- Seals the removable cap of a robot wrist joint against dust and splashing water (IP54).
- The housing's rim is flat, Ø80 outside and Ø66 inside, with eight small notches that reach out to Ø68.
- The cap's flat underside begins at Ø60; cap and clamping ring together press out to Ø80.
- Three M2.5 screws on a Ø71 circle, at 60°, 180° and 300°.
- Beside each screw, 6 mm to either side, the cap has a stop, 5 mm long and 2.4 wide. The stops bear on the rim and fix the closed gap at 1 mm.
- It is opened at services, and the plastic cap must not bow.
- 1,200 a year, plus spares.

A plastic cap on three small screws can't squeeze solid rubber evenly, so I use closed-cell foam. It is 1.5 mm thick, and the stops close it to 1 mm: a third of its height, whoever tightens the screws.

The ring covers the rim from Ø80 inwards and goes on to Ø62. That is 2 mm past the rim's inner edge, so it bridges the notches and still lies wholly under the flat of cap and clamping ring.

The stops must touch metal, so each gets its own window, 5.5 by 2.9 mm. I keep these apart from the screw holes. About 1.8 mm of foam remains between hole and window and closes round the screw; one long slot would let water run down the thread and inside.

The outline is flat and the sheet soft, so one die cuts ring, holes and windows at a stroke.

CAD program (CadQuery, mm):

```python
"""Small gasket."""

from math import degrees
import cadquery as cq

GASKET_T, GASKET_LAP, STOP_LENGTH, STOP_AT = 1.5, 2, 5, 6  # the cap's stops set the foam's squeeze
CLEAR = {2: 2.4, 2.5: 2.9, 3: 3.4, 4: 4.5, 5: 5.5, 6: 6.6, 8: 9}

d, rim = 80, 66
screw_d, count, pcd, start = 2.5, 3, 71, 60  # cap screws: thread, number, pitch circle, angle of the first

turn = degrees(2 * STOP_AT / pcd)

result = (
    cq.Workplane("XY")
    .circle(d / 2)
    .circle(rim / 2 - GASKET_LAP)
    .polarArray(pcd / 2, start, 360, count)
    .circle(CLEAR[screw_d] / 2)
    # The cap's stops, one on each side of a screw.
    .polarArray(pcd / 2, start - turn, 360, count)
    .slot2D(STOP_LENGTH + 0.5, CLEAR[screw_d], 90)
    .polarArray(pcd / 2, start + turn, 360, count)
    .slot2D(STOP_LENGTH + 0.5, CLEAR[screw_d], 90)
    .extrude(GASKET_T)
)
```
